Part of the lower front of a drone's port wing is a separate piece, glued into a recess. Datum in mm: x from the centre line, s behind the nose, z from the wing's chord plane.

- The recess is open to the leading edge, which runs from x = 480.4, s = 340 to x = 762.3, s = 486.
- Its rear edge runs from x = 480.4, s = 432.4 to x = 736.3, s = 561.8, where the corner is rounded by 42.6.
- Its roof is the flat underside of the wing's upper shell, at z = 0. Three hollows of the shell open in it, each from 15 behind the leading edge: x = 488 to 624, back to s = 425 inboard and 491 outboard; x = 644 to 715, back to 500 and 535; x = 720 to 790, back to 548 and 582.
- The outside continues the wing's lower surface: about 21 deep at the inboard rear corner, 18 at the outboard one.
- Air load: about 14 N in a hard turn. It is also gripped by hand.
- It should weigh as little as possible and match the foam wing round it.
- 1,000 a year.

Fourteen newtons over the whole panel is almost nothing, so weight and a good fit come first. The panel is moulded in the same kind of bead foam as the wing, so it gives and moves with it.

The outer face follows the wing's lower surface and the top is flat at the chord plane, where it is glued to the upper shell. At the sides and rear it follows the recess's outline with a gap of 0.6 mm, so it goes in without force.

Two hollows, open at the top, take out the middle. They leave a 5 mm skin below, which is firm enough for a hand, and about 15 mm of solid foam behind the leading edge, where knocks land. A solid rib 20 mm wide stays between the hollows, near x = 634, and at least 8 mm along the rear edge; all of these meet solid foam in the shell as far out as x = 720. Beyond that the shell is hollow, and the panel is glued only along the leading edge. The part that hangs free there is solid, reaches at most 37 mm past the glue and takes under 1 N of the air load. A hand presses harder, but the foam there is 9 to 17 mm thick and gives less under it than the 5 mm skin, so it holds. The hollows are drafted toward their open side, so the core pulls straight out.

CAD program (build123d, mm):

```python
"""Left wing panel.

x runs to starboard, so the finished panel lies at negative x; y runs forward (y = -s) and z up from the chord plane.
It is drawn for the starboard wing and mirrored at the end.
"""

import functools
import math
from bisect import bisect
from build123d import *

once = functools.cache
DRAFT = 1
LEADING = [(47, 0), (48, 16), (52, 32), (73, 63), (114, 113), (158, 159), (200, 192), (245, 217), (298, 245), (400, 298), (950, 585),
           (1040, 634), (1075, 661), (1100, 690), (1122, 735), (1138, 790), (1147, 850), (1150, 890)]
TRAILING = [(8, 1183), (28, 1175), (48, 1148), (63, 1105), (81, 1042), (102, 972), (135, 893), (181, 826), (223, 792), (260, 779), (285, 776),
            (320, 781), (400, 796), (1000, 909), (1080, 923), (1125, 931), (1142, 930), (1150, 920)]
UPTURN = [(0, 0), (1000, 0), (1030, 0), (1075, 4), (1100, 13), (1125, 32), (1150, 56)]  # (x, z) of the wing tip
WING_FOIL = (0.168, 1.45, 0.122, 1.1)  # height and run-out of the upper, then of the lower surface: 10 per cent, reflexed
EDGE = 1.5  # half the thickness of a trailing edge
TIP_SECTIONS = [1000, 1030, 1055, 1075, 1090, 1101, 1111, 1120, 1128, 1135, 1141, 1146, 1150]
THICK_PLY = 6
MAIN_S = 555
REAR_S = 628
JOINER_END = 637
JOINER_FLOAT = 3
WING_WALL = 5
JOINT_X = 298
RIB = 14
WING_ROOT = JOINT_X + RIB
OUTER_SPAR = ((303, 368), (1020, 716))
REAR_SPAR_END = 790
SPAR_RIB_X = 635
SLEEVE_END = JOINER_END + JOINER_FLOAT
BOOM_X = 464
TROUGH_REAR = 497
TROUGH_LEDGE = (10, 1.5)
PANEL_OUTLINE = [(481, 300, 0), (481, 432, 0), (736, 561, 42), (774, 450, 0)]
LEAD_GROOVE, LEAD_DEPTHS = ((BOOM_X, 497), (672, 660)), (7.5, 3.5)
BULGE_S = 686


def curve(rows):
    """A smooth function through rows (x, a, b, ...) that never overshoots them, and runs on straight past both ends."""
    xs = [r[0] for r in rows]
    rates = [[(q - p) / (b[0] - a[0]) for p, q in zip(a[1:], b[1:])] for a, b in zip(rows, rows[1:])]
    slopes = [rates[0], *([2 * p * q / (p + q) if p * q > 0 else 0 for p, q in zip(a, b)] for a, b in zip(rates, rates[1:])), rates[-1]]

    def value(x):
        k = min(max(bisect(xs, x) - 1, 0), len(rows) - 2)
        h = xs[k + 1] - xs[k]
        t = min(max((x - xs[k]) / h, 0), 1)
        past = x - xs[k] - t * h
        out = [(1 + 2 * t) * (1 - t) ** 2 * a + t * (1 - t) ** 2 * h * p + t * t * (3 - 2 * t) * b + t * t * (t - 1) * h * q + past * (q if t else p)
               for a, b, p, q in zip(rows[k][1:], rows[k + 1][1:], slopes[k], slopes[k + 1])]
        return out if len(out) > 1 else out[0]
    return value


leading = curve(LEADING)
trailing = curve(TRAILING)
upturn = curve(UPTURN)


def spot(x, s, z=0):
    return Vector(x, -s, z)


def fair(points):
    return Edge.make_spline(points, parameters=list(range(len(points))))


def outline(corners):
    """A face in XY through corners (x, y) or (x, y, radius)."""
    turning = sum(a[0] * b[1] - a[1] * b[0] for a, b in zip(corners, [*corners[1:], corners[0]]))
    with BuildSketch() as sketch:
        Polygon(*[c[:2] for c in corners[::1 if turning > 0 else -1]], align=None)
        for x, y, radius in (c for c in corners if len(c) > 2 and c[2]):
            fillet(sketch.vertices().sort_by_distance((x, y, 0))[0], radius)
    return sketch.face()


def plan(corners, mirrored=False):
    """An outline seen from above, through (x, station, radius); mirrored adds the port half."""
    return outline([(x, -s, r) for x, s, r in corners] + [(-x, -s, r) for x, s, r in corners[::-1] if mirrored])


def prism(face, low, high):
    return Solid.extrude(Pos(0, 0, low) * face, (0, 0, high - low))


def tapered(face, height, draft=DRAFT):
    """A face in XY drawn up, or down for a negative height, narrowing by the draft."""
    solid = Solid.extrude_taper(face, (0, 0, abs(height)), draft)
    return solid if height > 0 else solid.mirror(Plane.XY)


def cell(corners, side, mirrored=False):
    """A drafted core through (x, station) that rises (side 1) or sinks (-1) from the seam."""
    return Pos(0, 0, -side * 25) * tapered(plan([(x, s, 4) for x, s in corners], mirrored), side * 115, 0.6)


def within(skin, cores, wall):
    """The cores, cut off a wall's thickness under the upper skin, or over the lower one for a negative wall."""
    inner = Pos(0, 0, -wall) * skin
    return [solid for core in cores for solid in (core & inner).solids()]


def hit(shape, start, way):
    """The plane that touches a shape where a ray first meets it."""
    ray = Axis(start, way)
    point, normal = min((found for face in shape.faces() for found in face.find_intersection_points(ray)), key=lambda found: (found[0] - ray.position).length)
    return Plane(point, x_dir=Vector(0, 1, 0).cross(normal), z_dir=normal)


def on_skin(skin, x, s, side=1):
    return hit(skin, spot(x, s, 200 * side), (0, 0, -side))


def foil_height(foil, chord, f, side):
    k, n = foil[:2] if side > 0 else foil[2:]
    return side * math.sqrt(f) * (k * chord * (1 - f) ** n + EDGE)


def airfoil(nose, tail, foil, grow=0, upto=1):
    """A section from nose to tail, with its thickness along z; grow offsets it, and upto cuts it off at that share of the chord."""
    nose, run = Vector(nose), Vector(tail) - Vector(nose)
    points = []
    for k in range(8, -9, -1):
        f, near = upto * (k / 8) ** 2, upto * (k / 8) ** 2 * 0.999
        high = foil_height(foil, run.length, f, k or 1) / max(abs(k), 1)
        rise = high - foil_height(foil, run.length, near, k or 1) / max(abs(k), 1)
        normal = (Vector(0, 0, math.copysign((f - near) * run.length, k)) - run.normalized() * (rise * k / abs(k))).normalized() if k else -run.normalized()
        points.append(nose + run * f + Vector(0, 0, high) + normal * grow)
    return Wire([fair(points), Edge.make_line(points[-1], points[0])])


@once
def wing_skin():
    stations = [*range(WING_ROOT, TIP_SECTIONS[0] - 20, 43), *TIP_SECTIONS]
    return Solid.make_loft([airfoil(spot(x, leading(x), upturn(x)), spot(x, trailing(x), upturn(x)), WING_FOIL) for x in stations])


def spar_line(x):
    """The station of the outer spar."""
    (x0, s0), (x1, s1) = OUTER_SPAR
    return s0 + (s1 - s0) * (x - x0) / (x1 - x0)


def groove(start, end, width, depths, steps=4):
    """A channel that follows the underside of the wing, with its depth at each end."""
    a, b = spot(*start), spot(*end)
    side, wires = (b - a).normalized().cross(Vector(0, 0, 1)), []
    for k in range(steps + 1):
        p = a + (b - a) * (k / steps)
        floor = on_skin(wing_skin(), max(p.X, WING_ROOT + 1), -p.Y, -1).origin.Z + depths[0] + (depths[1] - depths[0]) * k / steps
        wires.append(Wire.make_polygon([p + side * (way * w) + Vector(0, 0, z) for way, w, z in
                                        ((1, width / 2, floor), (-1, width / 2, floor), (-1, width / 2 + 1, -40), (1, width / 2 + 1, -40))]))
    return Solid.make_loft(wires)


def panel_blank(grow):
    face = plan(PANEL_OUTLINE)
    return prism(Face(face.outer_wire().offset_2d(grow, Kind.INTERSECTION)) if grow else face, -40, 0)


@once
def wing_cells(side):
    """The hollows of the starboard wing's upper (1) or lower (-1) half, between ribs and the beds of the tubes.."""
    def nose(x):
        return leading(x) + 15

    def tail(x):
        return trailing(x) - 95

    def spar(aft):
        return lambda x: spar_line(x) + aft

    def level(s):
        return lambda x: s
    main, rear = (level(MAIN_S - 14.5), level(MAIN_S + 14.5)), (level(REAR_S - 10.5), level(REAR_S + 10.5))
    ahead, behind, panel = spar(-11.5), spar(11.5), spar(-33)
    root, boom, rib = WING_ROOT + 5, (BOOM_X - 24, BOOM_X + 24), (SPAR_RIB_X - THICK_PLY - 5, SLEEVE_END + 4)
    bays = [(root, boom[0], nose, ahead), (root, boom[0], main[1], rear[0]), (root, boom[0], rear[1], tail), (boom[1], rib[0], main[1], rear[0]),
            (boom[1], rib[0], rear[1], tail), (boom[1], rib[0], nose, panel), (rib[1], 715, nose, panel), (rib[1], 760, behind, rear[0]), (726, REAR_SPAR_END, rear[1], tail),
            *((x0, x1, *edges) for x0, x1 in ((REAR_SPAR_END + 5, 920), (925, 1050)) for edges in ((nose, ahead), (behind, tail)))]
    if side > 0:
        bays += [(root, 605, behind, main[0]), (720, REAR_SPAR_END, nose, spar(-22)), (rib[1], 721, level(BULGE_S + 26), tail)]
    else:
        bays += [(root, boom[0], level(TROUGH_REAR + TROUGH_LEDGE[0] + 3), main[0]), (boom[1], 605, behind, main[0])]
    cores = [cell([(x0, front(x0)), (x1, front(x1)), (x1, back(x1)), (x0, back(x0))], side) for x0, x1, front, back in bays]
    ridge = groove(*LEAD_GROOVE, 14, [depth + 4 for depth in LEAD_DEPTHS])
    return [part for solid in within(wing_skin(), cores, side * WING_WALL) for part in (solid if side > 0 else solid - ridge).solids()]


@once
def panel_outside():
    with BuildPart() as outside:
        add(wing_skin())
        add(panel_blank(0), mode=Mode.INTERSECT)
    return outside.part


def panel_cells():
    return [solid for solid in wing_cells(-1) if plan(PANEL_OUTLINE).is_inside((solid.center().X, solid.center().Y))]


@once
def make_right_wing_panel():
    with BuildPart() as piece:
        add(panel_outside())
        add(panel_cells(), mode=Mode.SUBTRACT)
    return piece.part


part = make_right_wing_panel()

with BuildPart() as piece:
    add(part)
    mirror(about=Plane.YZ, mode=Mode.REPLACE)

result = piece.part
```
